- Carries the two upper blades of a hand-operated corner notcher through a 19.1 mm stroke, 200 times a day, in dust and oil.
- Datum: notch apex at bench level; y back, z up, ram raised.
- Blades: 160 mm long, 12 mm thick, cutting faces back at 45° from the apex, tops at z 142. Their M8 screws, 38, 80 and 122 mm along at z 131, must not carry the cut.
- Head: 90° vee on |x|+y=120, z 163 to 272.
- Cover: flat at y 47, z 164 to 268, 26 mm slot up to z 195. Its brake presses 3.7 kN at z 236.
- Roller pin: 20 mm, at y 67, z 316. Roller and links need 48 mm between its supports. Stop screws at x ±58 bend it.
- Load: 16 kN per cut, 39 kN overload, as far forward as y 12.
- Top below z 335.
- 1,000 a year.

At the end of a cut the load sits 55 mm in front of the pin and tips the ram with 16 kN x 55 mm = 880 N m. A rib through the cover's slot ties the blade carrier's nose to the slide. The front way runs on down both sides of this rib, which lengthens the guided height.

The ram is grey iron, sand cast on its side with 1.5° draft, so carrier, slide and lugs come in one piece. Its ways are induction hardened and ground to resist the dust.

The blades' tops bear on a shoulder 8 mm thick at its edge and about 15 mm at its root, where it bends most. The screws only hold the blades in place.

Each lug fits the pin only over the 8 mm next to the fork. Beyond that the bore opens to 20.5 mm, so that a bent pin does not pry the lug. At 39 kN the seats see 39,000 / (2 x 8 x 20) = 122 MPa.

The part in CadQuery (millimetres):

```python
"""Ram."""

from math import cos, radians, sin, sqrt, tan

import cadquery as cq

SIDES = (-1, 1)
DRAFT = 1.5
STOCK = 3
BLADE_TAP = (8, 15)
OIL_HOLE = 3
NOSE_HALF = 160
NOSE_BACK = 172
BLADE_L = 160
UPPER_T = 12
UPPER_TOP = 142
UPPER_PITCH = 42
UPPER_SCREW_DROP = 11
UPPER_SCREWS = [BLADE_L / 2 + k * UPPER_PITCH for k in (-1, 0, 1)]
FORK_HALF = 24.2
SHAFT_Y = 74
SHAFT_Z = 363
BORE = 20
CAM_D = 70
THROW = 11
PHASE = 10
ROLLER_D = 46
PIN_Y = 67
PIN_SCREW_X = -31.5
LINK_L = (CAM_D + ROLLER_D) / 2
RAM_HALF, RAM_FRONT, RAM_BACK, RAM_TOP = 51, 47, 96, 287
VEE = 120
WAY_Z = (161, 297)
LUG_HALF, LUG_R, LUG_NECK, FORK_R, RIB_HALF, RIB_TOP = 39, 18.5, 26, 10, 8, 187
LUG_FILLET = 8
LUG_SEAT, LUG_RELIEF = 8, 20.5  # the pin bears next to the fork only, so it bends on its stops without prying the lugs
PIN_OIL_X = FORK_HALF + LUG_SEAT / 2
LAND_X, LAND_Z = 10, 172  # the front way runs on down both sides of the rib
CARRIER_HALF, CARRIER = 121, [(-5, 124.5), (128, 119), (128, 159), (-5, 159)]
RIM_Z, RIM_SLOPE = 150, 30  # the shoulder over the blades thickens toward its root
NOTCH_TOP = 195
COVER_X = 63.5


def cam_centre(pull):
    """Y and Z of the cam drum with the lever pulled so many degrees."""
    return SHAFT_Y - THROW * sin(radians(PHASE + pull)), SHAFT_Z + THROW * cos(radians(PHASE + pull))


def pin_height(pull):
    y, z = cam_centre(pull)
    return z - sqrt(LINK_L**2 - (y - PIN_Y) ** 2)


PIN_Z = pin_height(0)


def on_edge(side, along, out, z=0):
    """A place beside the left (-1) or right (1) cutting edge, with X along the edge."""
    return cq.Location((0, 0, 0), (0, 0, 1), 45 * side) * cq.Location((side * along, -out, z))


def both_sides(half):
    """The corners of a symmetric outline from those of its right half."""
    return half + [(-x, y) for x, y in reversed(half) if abs(x) > 1e-6]


def nose(out, half, back):
    """A plan that runs parallel to both cutting edges and then straight back."""
    return both_sides([(0, -out * sqrt(2)), (half, half - out * sqrt(2)), (half, back)])


def outline(corners, plane="XY"):
    return cq.Workplane(plane).polyline(corners).close()


def polygon_section(corners):
    """A straight-sided profile that can be drawn smaller by an inset."""

    def section(inset):
        wire = outline(corners).val()
        return wire.offset2D(-inset, "intersection")[0] if inset else wire

    return section


def lug_section(inset):
    """The round lug on its neck, drawn smaller by an inset."""
    r, neck = LUG_R - inset, LUG_NECK / 2 - inset
    # centre of the fillet between neck and lug, from the pin
    x, reach = LUG_NECK / 2 + LUG_FILLET, LUG_R + LUG_FILLET
    drop = sqrt(reach**2 - x**2)
    touch_x, touch_z = x * r / reach, PIN_Z - drop * r / reach
    bottom = PIN_Z - 40 + inset
    return (
        cq.Workplane()
        .moveTo(PIN_Y - neck, bottom)
        .lineTo(PIN_Y + neck, bottom)
        .lineTo(PIN_Y + neck, PIN_Z - drop)
        .tangentArcPoint((PIN_Y + touch_x, touch_z), relative=False)
        .threePointArc((PIN_Y, PIN_Z + r), (PIN_Y - touch_x, touch_z))
        .tangentArcPoint((PIN_Y - neck, PIN_Z - drop), relative=False)
        .close()
        .val()
    )


def drafted(section, half, edge=0, draft=DRAFT):
    """A side profile drawn out both ways from the parting plane x = 0, its rims rounded."""
    rim = section(half * tan(radians(draft))).moved(cq.Location((0, 0, half)))
    lump = cq.Workplane(obj=cq.Solid.makeLoft([section(0), rim], True))
    if edge:
        lump = lump.faces(">Z").edges().fillet(edge)
    lump = lump.mirror("XY", union=True)
    return cq.Workplane(obj=lump.val().moved(cq.Location(cq.Plane.named("YZ"))))


def ram_casting():
    """The ram with stock on its ways and blade seats, the lugs still in one."""
    front, root = RAM_FRONT - STOCK - 1, UPPER_TOP + 5
    body = [(RAM_FRONT + 3, root), (RAM_BACK, root), (RAM_BACK, RAM_TOP), (front, RAM_TOP), (front, LAND_Z + 4), (RAM_FRONT + 3, LAND_Z)]
    rib = [(-2, root), (RAM_FRONT + 8, root), (RAM_FRONT + 8, NOTCH_TOP + 5), (RAM_FRONT, NOTCH_TOP + 5)]

    carrier = drafted(polygon_section(CARRIER), CARRIER_HALF).intersect(
        outline(nose(STOCK - 1, NOSE_HALF, NOSE_BACK)).extrude(RAM_TOP)
    )
    above = cq.Workplane().box(800, 800, 400, centered=(True, True, False)).val()
    for side in SIDES:
        slope = on_edge(side, 0, 0, RIM_Z) * cq.Location((0, 0, 0), (1, 0, 0), RIM_SLOPE)
        carrier = carrier.cut(cq.Workplane(obj=above.moved(slope)))

    vee = both_sides([(VEE + STOCK + 1, 0), (0, VEE + STOCK + 1)])
    return (
        drafted(polygon_section(body), RAM_HALF)
        .intersect(outline(vee).extrude(PIN_Z))
        .union(drafted(lug_section, LUG_HALF, 2))
        .union(carrier)
        .union(drafted(polygon_section(rib), RIB_HALF, 2))
    )


ram = ram_casting()

# front way
front_way = both_sides([(LAND_X, RIB_TOP), (LAND_X, LAND_Z), (COVER_X, LAND_Z), (COVER_X, SHAFT_Z)])
ram = ram.cut(outline(front_way, "XZ").extrude(-RAM_FRONT))

# vee ways
way = cq.Workplane().box(20, 2 * VEE, WAY_Z[1] - WAY_Z[0], centered=(True, True, False)).val()
for s in SIDES:
    ram = ram.cut(cq.Workplane(obj=way.moved(on_edge(s, VEE / sqrt(2) + 10, 0, WAY_Z[0]))))

# fork
ram = ram.cut(
    cq.Workplane()
    .box(2 * FORK_HALF, RAM_BACK, SHAFT_Z - RAM_TOP - 1, centered=(True, False, False))
    .edges("|Y")
    .fillet(FORK_R)
    .translate((0, 0, RAM_TOP + 1))
)

for inward, top in ((UPPER_T, UPPER_TOP), (0.5, WAY_Z[0])):  # blade seats, and the shoulder over them
    a, b = -10 * sqrt(2), inward * sqrt(2)
    strip = both_sides([(0, a), (NOSE_HALF, NOSE_HALF + a), (NOSE_HALF, NOSE_HALF + b), (0, b)])
    ram = ram.cut(outline(strip).extrude(top))

# blade screws
tap_d, tap_depth = BLADE_TAP
tap = cq.Workplane("XZ").circle(tap_d / 2).extrude(-tap_depth).val()
for s in SIDES:
    for along in UPPER_SCREWS:
        place = on_edge(s, along, -UPPER_T, UPPER_TOP - UPPER_SCREW_DROP)
        ram = ram.cut(cq.Workplane(obj=tap.moved(place)))

# pin bore, relieved away from the fork
ram = ram.cut(cq.Workplane("YZ", origin=(0, PIN_Y, PIN_Z)).circle(BORE / 2).extrude(RAM_HALF, both=True))
for s in SIDES:
    ram = ram.cut(
        cq.Workplane("YZ", origin=(s * (FORK_HALF + LUG_SEAT), PIN_Y, PIN_Z))
        .circle(LUG_RELIEF / 2)
        .extrude(s * LUG_HALF)
    )

for x, d in (PIN_SCREW_X, 6), (PIN_OIL_X, OIL_HOLE):  # the pin's set screw; the roller's oil hole
    ram = ram.cut(cq.Workplane("XZ", origin=(x, PIN_Y - LUG_R, PIN_Z)).circle(d / 2).extrude(-LUG_R))

result = ram
```
